Two of these close round a seam between robot links and press its toothed faces together. Measure from the seam plane and the link's axis.

The two flanges form a rim of Ø92 that reaches 2.6 mm to each side at its edge. From there their backs slope away at 30° to necks of Ø86. Shoulders stand at least 6 mm to each side of the seam, and a seal of at least 0.7 mm must fit between clamp and shoulder. The links are Ø115 outside, and a stretched rubber band, 1.6 mm thick, covers the clamp and may stand about 0.5 mm proud of them.

At the joint's peak of 150 N m, teeth and bending together can part the seam with 13 kN. It must open and close with a hand tool from outside, and both halves should be the same piece. Indoor use, 0 to 50 °C. We need 30,000 a year.

A groove with 30° flanks turns a pull round the ring into pressure along the axis. Two M5 screws at 4.5 kN give π × 4.5/tan 30° = 24 kN before friction, against the 13 kN asked.

The section is small and highly loaded, so the half is forged in 7075-T6, then turned, drilled and tapped. It is 10.6 mm wide, which leaves at least 0.7 mm for a seal on each side, and Ø113 outside, under the band.

Each half has a counterbored hole at one end and a thread at the other, so one piece serves both sides. The screws lie 50.6 mm from the axis, as tangents. An M5x20 gets 11 mm of thread, over twice its diameter. The counterbore runs out through the rim, so screw and key go in from outside. A gap of 1.2 mm between the halves ensures that the wedges close before the ends meet.

The part in build123d (millimetres):

```python
"""Large clamp half. Both halves are alike: one end takes a screw's head, the other the thread of the second screw."""

from math import radians, tan
from build123d import *

CLEAR = {3: 3.4, 4: 4.5, 5: 5.5}
COUNTERBORE = {3: 6, 4: 7.5, 5: 8.8}
DRAFT = 1  # of the die castings' cores
PLATE_T = 2  # bearing plate
WAVE_H = 1.5  # room of the wave washer under the front bearing
WASHER_T = 1.5
STAR_T = 2
PIN_L = 12
PIN_STROKE = 2.5
SPRING_L = 5
SOLENOID_OUT = 0.5
BOARD_T = 1.6
READER_T = 1
READER_GAP = 0.5
RING_T = 2
RING_ROOM = 0.4
MOTOR_HUB_H = 3.4
SET_M = 2
TUBE_BEARING_W = 4
CUP_GAP = 0.6
CUP_WALL = 1.2
SINK_T = 3
PAD_ROOM = 1.6
POST_L = 20
SPACER_L = 5
BOND = 0.05  # room for the adhesive in a bonded seat


class Joint:
    """The sizes of one size of joint module, and the heights that follow from them."""

    def __init__(self, **sizes):
        vars(self).update(sizes)
        self.seat = self.gear_face + self.gear_l
        self.stack_z = self.seat + PLATE_T + 1.5 + self.winding
        self.stack_top = self.stack_z + self.stack
        self.web_z = self.stack_top + self.winding + self.winding_gap
        self.lead_z = self.stack_top + self.winding - 1.5
        self.front_bearing = self.seat + PLATE_T - self.bearing_w
        self.hub_z = self.web_z - self.hub_drop
        self.rear_bearing = self.hub_z - 1
        self.preload_z = self.front_bearing - WAVE_H
        self.seal_z = self.preload_z - self.seal_w - 0.5
        self.nose_z = self.gear_face + self.hub_l - self.seal_w
        self.cam_top = self.gear_face + self.spline_w + 3
        self.star_z = self.brake_z + WASHER_T
        self.shim_z = self.star_z + STAR_T + WASHER_T
        self.clip_z = self.shim_z + self.shim + self.wave_h
        self.pin_z = self.star_z - PIN_STROKE
        self.spring_z = self.pin_z - PIN_L - SPRING_L
        self.post_z = self.board_z - POST_L
        self.ring_top = self.board_z - READER_T - READER_GAP
        self.ring_z = self.ring_top - RING_T
        self.shaft_top = self.ring_z - 0.7
        self.motor_set_z = self.ring_z - RING_ROOM - MOTOR_HUB_H / 2
        self.output_set_z = self.ring_top + SET_M / 2 + 0.2
        self.tube_bearing = self.board_z + BOARD_T + CUP_GAP
        self.tube_top = self.tube_bearing + TUBE_BEARING_W - 0.4
        self.cup_r = self.tube_bearing_r + CUP_WALL
        self.cover_hole = self.cup_r + BOND
        self.sink_z = self.board_z - PAD_ROOM - SINK_T
        self.cam_r = self.nose_r + 0.25
        self.solenoid_r = self.pin_r + SOLENOID_OUT
        self.cover_z = self.board_z + BOARD_T + SPACER_L
        self.barrel_r = self.stator_r + 3.5
        self.plate_r = self.stator_r + 2.5
        self.wire_x = self.barrel_r + self.wire_out
        self.post_angles = tuple(self.lid_posts)


LARGE = Joint(
    name="Large", r=57.5, mouth=-61.6, rim=37, top=66, top_slope=6, lid_taper=2, lid_edge=12, blend=(5, 15),
    post_r=50, lid_posts={45: 15, 135: 8, 225: 8, 315: 15}, lid_boss=5.5, lid_screw=12,
    gear=25, gear_face=-60.5, gear_l=34, gear_r=55, race_r=43, spline_r=42.5, spline_w=10, pitch_r=31.75, brim=3, ring_w=19,
    m=4, screws=12, first_screw=15, fix_r=51, fix_l=30, out_r=35.5, out_l=20, out_grip=4, pilot_r=32.5, hub_l=4, flange_z=-68.6,
    stator_r=42.5, gap_r=31.5, stack=23, winding=5.5, winding_gap=1.5, hub_drop=1.5, stack_rim=2.2, rotor_r=25.5, lead_hole=14, lead_angle=-27,
    journal_r=15, bearing_r=21, bearing_w=7, track_r=14, nose_r=12.5, shaft_bore=11, seal_t=3.5, seal_w=4,
    tube_r=10, tube_bore=8.5, tube_bearing_r=13.5, output_code=("iC-MU200", 32), motor_code=("iC-MU150", 64),  # reader and pole pairs
    brake_z=18, brake_r=14, washer_r=18, clip_t=1.5, clip_r=13.3, shim=0.5, waves=3, wave_turns=4, wave_strip=0.4, wave_free=4.2, wave_h=2.2,
    star_r=43.3, star_hub=19, star_arms=3, star_arm=(8.2, 3), star_root=10, star_point=25, pin_r=46, pin_angle=105, pin_head=(14, 1.8), pin_spot=15,
    board_z=35, board_r=53.9, board_hole=12.6, sink_ribs=(255, 285), window_r=11, window_top=36, wire_out=3.5, bundle=5, tab_arm=8,
)
BAND_T = 1
FLANGE_IN = 11.5
NECK_IN = 14.5
WEDGE, FLANGE_TIP = 30, 2.6
CLAMP_W, CLAMP_GAP, CLAMP_SCREW_IN, CLAMP_SEAT, CLAMP_SLOT, CLAMP_THREAD = 10.6, 1.2, 6.9, 8.3, 6, 13
ON_BASE = (Align.CENTER, Align.CENTER, Align.MIN)
UNDER = (Align.CENTER, Align.CENTER, Align.MAX)


def section(rows):
    """A half section about z through rows (r, z); a third size chamfers that corner, or rounds it if negative."""
    with BuildSketch(Plane.XZ) as sketch:
        Polygon(*[row[:2] for row in rows], align=None)
        for r, z, size in (row for row in rows if len(row) == 3):
            corner = sketch.vertices().sort_by_distance((r, z))[0]
            chamfer(corner, size) if size > 0 else fillet(corner, -size)
    return sketch.sketch


def slope(length, angle=DRAFT):
    return length * tan(radians(angle))


def clamp_rows(r):
    inner, root, half = r - NECK_IN + 0.6, r - FLANGE_IN + 0.4, CLAMP_W / 2
    wide, narrow = (FLANGE_TIP + slope(r - FLANGE_IN - at, WEDGE) for at in (inner, root))
    return [(inner, -half), (r - BAND_T, -half, 0.3), (r - BAND_T, half, 0.3), (inner, half), (inner, wide), (root, narrow), (root, -narrow), (inner, -wide)]


r = LARGE.r

at = r - CLAMP_SCREW_IN
with BuildPart() as clamp:
    revolve(section(clamp_rows(r)), Axis.Z)
    split(bisect_by=Plane.ZX.offset(CLAMP_GAP / 2), keep=Keep.TOP)
    with Locations(Pos(at, CLAMP_SEAT, 0) * Rot(-90, 0, 0)):
        Cylinder(COUNTERBORE[5] / 2, r, align=ON_BASE, mode=Mode.SUBTRACT)
        Box(CLAMP_SCREW_IN, CLAMP_SLOT, r, align=(Align.MIN, Align.CENTER, Align.MIN), mode=Mode.SUBTRACT)
        Cylinder(CLEAR[5] / 2, CLAMP_SEAT, align=UNDER, mode=Mode.SUBTRACT)
    with Locations(Pos(-at, CLAMP_GAP / 2, 0) * Rot(-90, 0, 0)):
        Cylinder(2.5, CLAMP_THREAD + 1.5, align=ON_BASE, mode=Mode.SUBTRACT)

result = clamp.part
```
